A counter's case is a tall aluminium box, closed at top and bottom by flat plates. Each end needs a frame that covers the raw edges, centres the plate on the box and guards the keys, which stand 1.5 mm proud, from knocks.

Datum: the middle of the plate's outer face.
- Plate: 135 x 459 mm, 2 mm thick, corners of 6 mm radius.
- Box: same outline. Its end lies 3 mm behind the plate's inner face.
- M4 threads in the box at ±48 mm across and ±221.5 mm along. The screws come through the plate.
- Electronics hang from the plate into the box; keep 110 x 400 mm free in the middle.

Handled daily, indoors. Two per machine, so 60 a year.

The frame has to hold a plate on one side and a box on the other, so its section is a wall with a ledge inside. The 3 mm ledge fills the gap between plate and box, and the M4 screws clamp it there, so the frame needs no fixings of its own.

The 3 mm wall runs 11 mm down over the box and stands 6 mm proud of the plate, as a rim against knocks. Both recesses have 0.5 mm of play at each side and 1 mm at each end for the printer's tolerance. Sintering holds about ±0.3 %, which is ±1.4 mm along the frame. With 0.5 mm at the ends too, a recess could come out 0.4 mm too short for the plate. So both recesses are 461 mm long, which leaves 2.5 mm of wall at the ends. Between screw holes 443 mm apart the tolerance is ±1.3 mm, where 4.5 mm holes would allow only 0.5 mm. The four holes are 5.5 mm, and allow 1.5 mm. Lengthwise it is the screws that centre the plate on the box. Outside it measures 142 x 466 x 22 mm, with 9 mm corners and a rounded upper edge for the hand.

The ledge is 15.5 mm wide at the ends, where the screws pass, and 7 mm along the sides. This leaves an opening of 122 x 430 mm for the electronics.

A mould this long would never pay at 60 a year. Laser-sintered PA12 needs none and is tough enough for daily handling.

The model, in FreeCAD:

```python
"""Bezel."""

import FreeCAD as App
import Part
from FreeCAD import Vector

CLEAR = {3: 3.4, 4: 4.5, 5: 5.5, 6: 6.6, 8: 9}  # ISO 273 medium


def grid(us, vs):
    return [(u, v) for u in us for v in vs]


def pair(half, middle=0):
    return middle - half, middle + half


def on_z(z, spots):
    return [Vector(x, y, z) for x, y in spots]


COUNTER_W = 142
COUNTER_L = 466
COUNTER_T = 2
BEZEL_H, BEZEL_RIM, BEZEL_WALL, BEZEL_LEDGE = 22, 6, 3, 3
BEZEL_END = 2.5  # the wall at the ends, where sintering's 0.3 % asks for more play
CASE_Y = COUNTER_L / 2 - BEZEL_WALL - 0.5
CASE_PORTS = grid(pair(48), pair(CASE_Y - 8))


def slab(span, u, v, radius):
    """A block between two heights, with its upright edges rounded."""
    box = Part.makeBox(u[1] - u[0], v[1] - v[0], span[1] - span[0], Vector(u[0], v[0], span[0]))
    upright = [e for e in box.Edges if abs(e.Vertexes[0].Z - e.Vertexes[1].Z) > 0.001]
    return box.makeFillet(radius, upright)


def clearance(m, depth, spots):
    """Clearance holes that go up from the spots."""
    return [Part.makeCylinder(CLEAR[m] / 2, depth, at) for at in spots]


x, y, under = COUNTER_W / 2, COUNTER_L / 2, -COUNTER_T - BEZEL_LEDGE
part = slab((BEZEL_RIM - BEZEL_H, BEZEL_RIM), pair(x), pair(y), 9)
part = part.makeFillet(1.5, [e for e in part.Edges if e.CenterOfMass.z > BEZEL_RIM - 0.001])
part = part.cut(slab((-COUNTER_T, BEZEL_RIM), pair(x - BEZEL_WALL), pair(y - BEZEL_END), 6))
part = part.cut(slab((BEZEL_RIM - BEZEL_H, under), pair(x - BEZEL_WALL), pair(y - BEZEL_END), 6))
part = part.cut(slab((under, 0), pair(x - 10), pair(y - 18), 4))
part = part.cut(clearance(5, BEZEL_LEDGE, on_z(under, CASE_PORTS)))  # a size up for the M4 screws, as sintering shifts the holes

result = part.removeSplitter()
Part.show(result)
```
